Our drone's battery plugs into a fixed connector beside one landing leg, and something must hold that connector. 2,000 a year.

Use the leg's axis as z and the connector's mid-height as z = 0; x points away from the drone's middle, and the plug comes from -y. The leg is a 19.05 mm aluminium tube, and we don't want another hole in it. The connector's body is 17 mm in x, 37 mm in z and 38 mm long, from y = -15 to 23, centred at x = 24. It has a wider collar at the plug's side, with its back at y = -13.1, and an M3 thread in its underside at y = 0.

On the leg there is room from z = -90 to 20. A leg fitting begins there, but more than 12.2 mm from the leg's axis you may go up to 27.

The user pulls the plug with up to 100 N. It carries 51.8 V and gets wet.

The pull acts 24 mm from the leg, so it turns the holder with 100 x 0.024 = 2.4 N m. Without a hole in the leg, friction must resist that. At a coefficient of 0.15 the collar has to press with about 840 N on each side of the tube, which one M4 bolt through its ears can give.

The collar is 26 mm high, slit 2.4 mm wide on the inner side and reamed to 19.3 mm. The ears stand opposite the connector, where the bolt is free.

A sleeve 26 mm long surrounds the connector with walls of about 2.6 mm. The play is 0.45 mm a side at the plug's end, and the slide's draft narrows it to 0.17 mm at the other. The connector's own collar stops it against the push of the plug, and an M3 screw from below holds it against the pull. A rib 8 mm wide ties sleeve and collar together.

Glass-filled nylon insulates and doesn't corrode. One slide forms the sleeve's opening; the screw holes are drilled.

The model, in CadQuery:

```python
"""Plug holder. A slit collar on the leg, with a sleeve for the main connector."""

import math
import cadquery as cq


def tan(angle):
    return math.tan(math.radians(angle))


DRAFT = 1
CORE_DRAFT = 0.6
LEAD_IN = 0.7
M3_CLEAR, M4_CLEAR = 3.4, 4.5
LEG_SEAT = 19.3
FITTING_D = 25
RUNG_RING_H = 26
MAIN_PLUG_X = 24
MAIN_PLUG = (17, 30, 37)


def leg_seat(depth, draft):
    """Feature: a cored seat with a lead-in, which leaves stock for reaming."""
    r = LEG_SEAT / 2 - 0.05
    return (
        cq.Workplane("XZ")
        .polyline([
            (0, -depth),
            (r + LEAD_IN, -depth),
            (r, LEAD_IN - depth),
            (r - depth * tan(draft), 0),
            (r, depth - LEAD_IN),
            (r + LEAD_IN, depth),
            (0, depth),
        ])
        .close()
        .revolve(360, (0, 0, 0), (0, 1, 0))
    )


HOLDER_EAR_X, HOLDER_EAR_W = -17.5, 10


def plug_holder_window():
    w, _, h = MAIN_PLUG
    outline = cq.Sketch().rect(h + 0.9, w + 0.9).vertices().fillet(2)
    return (
        cq.Workplane("ZX", origin=(MAIN_PLUG_X, -14, 0))
        .placeSketch(outline)
        .extrude(28, taper=CORE_DRAFT)
    )


finished = True

w, _, h = MAIN_PLUG

sleeve = (
    cq.Workplane("XY", origin=(MAIN_PLUG_X, 0, 0))
    .placeSketch(cq.Sketch().rect(w + 6.4, 26).vertices().fillet(1.5))
    .extrude(h / 2 + 3, both=True, taper=DRAFT)
)
ears = (
    cq.Workplane("XY", origin=(HOLDER_EAR_X - 5.5, 0, 0))
    .rect(5.5 - HOLDER_EAR_X, HOLDER_EAR_W, centered=(False, True))
    .extrude(7, both=True, taper=CORE_DRAFT)
)
web = (
    cq.Workplane("XY")
    .rect(MAIN_PLUG_X - w / 2 - 2, 8, centered=(False, True))
    .extrude(12, both=True, taper=DRAFT)
)
collar = (
    cq.Workplane("XY")
    .circle((FITTING_D - 0.6) / 2)
    .extrude(RUNG_RING_H / 2, both=True, taper=DRAFT)
)
slit = (
    cq.Workplane("XY", origin=(HOLDER_EAR_X - 7, 0, -RUNG_RING_H / 2))
    .rect(7 - HOLDER_EAR_X, 2.4, centered=(False, True))
    .extrude(RUNG_RING_H / 2, taper=CORE_DRAFT)
)

holder = (
    sleeve.union(web)
    .union(collar)
    .union(ears)
    .cut(leg_seat(RUNG_RING_H / 2, DRAFT))
    .cut(slit)
    .cut(slit.mirror("XY"))
    .cut(plug_holder_window())
)

if finished:
    holder = (
        holder
        .cut(cq.Workplane("XY").circle(LEG_SEAT / 2).extrude(RUNG_RING_H, both=True))
        .cut(
            cq.Workplane("XZ", origin=(HOLDER_EAR_X, 0, 0))
            .circle(M4_CLEAR / 2)
            .extrude(HOLDER_EAR_W, both=True)
        )
        .cut(
            cq.Workplane("XY", origin=(MAIN_PLUG_X, 0, 0))
            .circle(M3_CLEAR / 2)
            .extrude(-h)
        )
    )

result = holder
```
